Under each gearbox an opening of 183 by 74 mm, through which the wheels were fitted, has to be closed against an oil bath some 160 mm deep. An O-ring lies in a groove in the housing, from 2 to 4.7 mm outside the opening's edge, and the cover must press it down until metal meets metal. The housing stands on a flat steel seat only 5.2 mm below that face; from the opening's middle, M12 seat screws stand at 90.5 mm along and 57 to each side, and dowels at 101.5 the other way and 56 to each side. We need 120 a year.

With only 5.2 mm of height, the cover is a flat plate 5 mm thick, which stays 0.2 mm clear of the seat. Oil pressure is negligible, so its real work is to hold the O-ring down evenly.

It laps the opening by 16 mm all round, which makes it 215 by 106 mm. Square corners would run into the seat screws and dowels, so the corners have a radius of 40 mm.

Eight M5 screws, three along each side and one at each end, stand about 60 mm apart all the way round and outside the O-ring, so none of them needs its own seal. Their heads must not stand out, and countersinks take them.

S235 plate cut by laser gives this outline without tooling. But hot-rolled plate of 5 mm may come over 0.2 mm too thick, and the housing would then stand on the cover instead of its seat. So the inner face is ground until the cover is 5 mm thick at most, and stays bare, which also gives the O-ring a smooth face. The holes are then drilled and countersunk.

The model, in build123d:

```python
"""Sump cover. Its outer face is z = 0."""

from build123d import *

CLEAR = {3: 3.4, 4: 4.5, 5: 5.5, 6: 6.6, 8: 9, 10: 11, 12: 13.5}
SUNK_HEAD = 2.24  # ISO 10642 head, in diameters
ROOM_HALF = 37
MOUTH_FRONT = -100
MOUTH_END = 83
MOUTH_L = MOUTH_END - MOUTH_FRONT
COVER_LAP = 16
COVER_CORNER = 40
COVER_T = 5
COVER_L, COVER_W = MOUTH_L + 2 * COVER_LAP, 2 * (ROOM_HALF + COVER_LAP)
COVER_SCREWS = (-60, 0, 60)
COVER_SCREW_OFF = 9
DOWN = (Align.CENTER, Align.CENTER, Align.MAX)


def sink(d, deep):
    Cylinder(d / 2, deep, align=DOWN, mode=Mode.SUBTRACT)


def countersunk(d, through):
    Cone(0, SUNK_HEAD * d / 2, SUNK_HEAD * d / 2, align=DOWN, mode=Mode.SUBTRACT)
    sink(CLEAR[d], through)


COVER_SCREW_PLACES = [(x, way * (ROOM_HALF + COVER_SCREW_OFF)) for x in COVER_SCREWS for way in (1, -1)] + [(way * (MOUTH_L / 2 + COVER_SCREW_OFF), 0) for way in (1, -1)]

with BuildPart() as cover:
    with BuildSketch():
        RectangleRounded(COVER_L, COVER_W, COVER_CORNER)
    extrude(amount=-COVER_T)
    with Locations(*COVER_SCREW_PLACES):
        countersunk(5, COVER_T)

result = cover.part
```
